The foot of a round wire-cloth shopping basket needs a ring that joins floor and wall and stands in a drip pan of 360 mm inside diameter. Heights count from the pan's floor. The cloth, of 6 mm pitch, has an outside diameter of 345.6 mm; the floor cloth's edge is turned up and ends at 20.6 mm, the wall cloth starts at 21 mm, and each should overlap the ring by two meshes. A cross of 4 mm wires, centred 5 mm up, carries the floor and 50 N of shopping into the ring, and four upright flats, 6 × 2 mm, rise from it. It meets wet food and is washed; 20 a year.

Wet food and welding to stainless cloth both point to 304. The ring goes outside the cloth, so its edges stay off the shopping, and its bore is the cloth's 345.6 mm.

Its height follows from the overlaps: the wall starts at 21 mm and needs two meshes, 12 mm, so the ring is 33 mm high. The floor's turned-up edge and the wire cross fall within that height as well.

At 1.5 mm thick it gives the 2 mm flats an edge to stand on and be welded to. The outside is 348.6 mm, which leaves 5.7 mm all round in the pan, enough to drop the basket in without aiming.

A plain strip, laser cut, rolled to a hoop and butt welded, needs no tooling. The band has no holes, and it is polished with the finished basket.

The part in build123d (millimetres):

```python
"""Basket band."""

import math
from build123d import *

MESH_R, MESH_T, MESH_PITCH = 172, 0.8, 6  # woven wire cloth: inside radius, wire and pitch; its thickness is taken as one wire
MESH_OUT = MESH_R + MESH_T
MESH_LAP, MESH_BEND = 2 * MESH_PITCH, 1.2  # floor and wall each lie two meshes deep on the band
FLOOR_WIRE = 4
FLOOR_WIRE_Z = 5
FLOOR_Z = FLOOR_WIRE_Z + (FLOOR_WIRE + MESH_T) / 2  # the cloth's middle
MESH_Z = math.ceil(FLOOR_Z + MESH_BEND + MESH_LAP)  # the wall starts over the floor's turned-up edge
BAND_H, BAND_T = MESH_Z + MESH_LAP, 1.5  # the band lies in the pan
UP = (Align.CENTER, Align.CENTER, Align.MIN)

with BuildPart() as band:
    Cylinder(MESH_OUT + BAND_T, BAND_H, align=UP)
    Hole(MESH_OUT)

result = band.part
```
